One end of a slide's open toothed belt must be held to the carriage's driver. x is from the rail's centre line, y from the carriage's middle, z from the belt's middle. 1,000 a year.

- **Belt:** 15 mm wide, backing 1.74 mm thick from x = 9.46, held over y -35 to -5. A grooved plate, 28 mm high, lies on its teeth and takes M3 x 6 button screws at y -30 and -10, z ±11.
- **Driver:** T-slot at x 26 to 32.5, 10 mm high, with a 6.4 mm mouth from x = 24. A cross dowel's face is at y = -6. An M4 set screw enters along x at y = -24.5, its tip reaching x = 28.4. A plug fills the slot below y = -29.5.
- **Beam's channel:** 29.4 mm high to x = 15, then 27 mm to x = 20.5, then a 9 mm slit.
- **End buffers:** touch at y = -38.35, x 16.3, z ±8.6.

The belt pulls toward -y with up to 720 N. Buffers push back with up to 925 N.

The clamp has one section from belt to T-head, so it is extruded in 6063-T6, milled and anodised.

The belt lies in a bed 16 mm wide and 1.5 mm deep. When the four screws bring the grooved plate down metal to metal, the backing is squeezed by 0.24 mm, whatever the screw torque. The foot under the screw heads is 3 mm thick, and notches behind it make room for them.

The body is 28 mm high at the foot and 25 mm behind, clear of the channel by 0.7 and 1 mm. A 5.6 mm neck leads through the slit to the T-head. The belt pulls about 19 mm to one side of that head, so it is milled to 0.1 mm of play over 23 mm of length and can't tilt much.

Buffer blows go into the dowel. The belt's pull goes into the set screw, which sits in a hole 4 mm deep: 720 N on 4 x 4 mm is 45 MPa.

The part in OpenSCAD (millimetres):

```openscad
// Fixed clamp.

$fn = 96;
eps = 0.01;

AXIS_X = -3.5;  // both pulley axes
LEAD_IN = 0.3;  // at the mouth of holes and bores
CLEAR_3 = 3.4;  // clearance hole for M3 screws
BELT_PITCH = 5;
BELT_LAND = 0.57;
BELT_GAP = BELT_PITCH;  // between the two ends
TEETH = 17;
LEAD = TEETH * BELT_PITCH;  // travel for one turn
PITCH_R = LEAD / (2 * PI);
PULLEY_R = PITCH_R - BELT_LAND;
LAND_X = AXIS_X + PULLEY_R;  // the toothed side of the working run
DOWEL_D = 4;
DIE_R = 0.5;  // least radius of an extruded corner
CARRIAGE_L = 64;
LOCK_Y = 24.5;
PEG_D = 4.2;
PEG_DEPTH = 4;
WAY_X = [26, 32.5];
WAY_MIDDLE = (WAY_X[0] + WAY_X[1]) / 2;
// slot and T-heads are milled to this play, so that the belt can't cock a clamp
WAY_PLAY = 0.1;
HEAD_H = 9.6;
NECK_H = 5.6;
HEAD_X = WAY_X[1] - WAY_PLAY;  // the outer face of a clamp's T-head
WAY_PIN_Y = -4;
ANCHOR_T = 6.35;
STRIKE_Y = CARRIAGE_L / 2 + ANCHOR_T;
GRIP_TEETH = 6;
PLATE_L = GRIP_TEETH * BELT_PITCH;
PLATE_Y = -BELT_GAP - PLATE_L / 2;  // the middle of the tooth plate
// the fixed clamp and its T-head
FIXED_Y = [-STRIKE_Y, -BELT_GAP];
FIXED_HEAD = [-29, WAY_PIN_Y - DOWEL_D / 2];
// a clamp's foot, and the body behind it
CLAMP_H = 28;
BACK_X = 19.5;
BACK_H = 25;
CLAMP_SCREWS = [for (y = [-10, 10], z = [-11, 11]) [y, z]];  // M3, from a tooth plate's middle
// the notches that their heads lie in
SEAT_X = LAND_X + 3;
SEAT_W = 6.2;
// the belt's bed: its back, 1.74 thick, is squeezed to this when the plate seats on the foot, metal on metal
GRIP_W = 16;
GRIP_DEPTH = 1.5;

// A plain hole with its lead-in, down from the origin.
module clear_hole(d, depth) {
    translate([0, 0, -depth])
        cylinder(h = depth + eps, d = d);
    translate([0, 0, -LEAD_IN])
        cylinder(h = LEAD_IN + eps, r1 = d / 2, r2 = d / 2 + LEAD_IN + eps);
}

// A place on a face whose outward normal is +x.
module on_face(at) {
    translate(at) rotate([0, 90, 0]) children();
}

// A rectangle from x[0] to x[1] and z[0] to z[1].
module box_sketch(x, z) {
    translate([x[0], z[0]]) square([x[1] - x[0], z[1] - z[0]]);
}

function both(size) = [-size / 2, size / 2];

// Rounds all corners, outer and inner.
module round_corners(r) {
    offset(r = -r) offset(delta = r)
        offset(r = r) offset(delta = -r)
            children();
}

module clamp_section() {
    round_corners(DIE_R)
        difference() {
            union() {
                box_sketch([LAND_X, SEAT_X], both(CLAMP_H));
                box_sketch([LAND_X, BACK_X], both(BACK_H));
                box_sketch([LAND_X, WAY_MIDDLE], both(NECK_H));
            }
            box_sketch([LAND_X - eps, LAND_X + GRIP_DEPTH], both(GRIP_W));
        }
    box_sketch([WAY_X[0], HEAD_X], both(HEAD_H));
}

// In the driver's coordinates: body and T-head each run from one y to another.
module clamp_blank(body, head, plate_y) {
    difference() {
        translate([0, body[1], 0])
            rotate([90, 0, 0])
                linear_extrude(body[1] - body[0])
                    clamp_section();

        linear_extrude(CLAMP_H, center = true)
            difference() {
                box_sketch([BACK_X, HEAD_X + eps], [body[0] - eps, body[1] + eps]);
                box_sketch([BACK_X - eps, HEAD_X + 2 * eps], head);
            }

        for (s = CLAMP_SCREWS) {
            y = plate_y + s[0];
            z = s[1];
            hull()
                for (out = [0, SEAT_W])
                    on_face([SEAT_X, y, z + sign(z) * out])
                        cylinder(h = BACK_X - SEAT_X + eps, d = SEAT_W);
            on_face([LAND_X - eps, y, z])
                cylinder(h = SEAT_X - LAND_X + 2 * eps, d = CLEAR_3);
        }
    }
}

difference() {
    clamp_blank(FIXED_Y, FIXED_HEAD, PLATE_Y);
    on_face([HEAD_X, -LOCK_Y, 0])
        clear_hole(PEG_D, PEG_DEPTH);
}
```
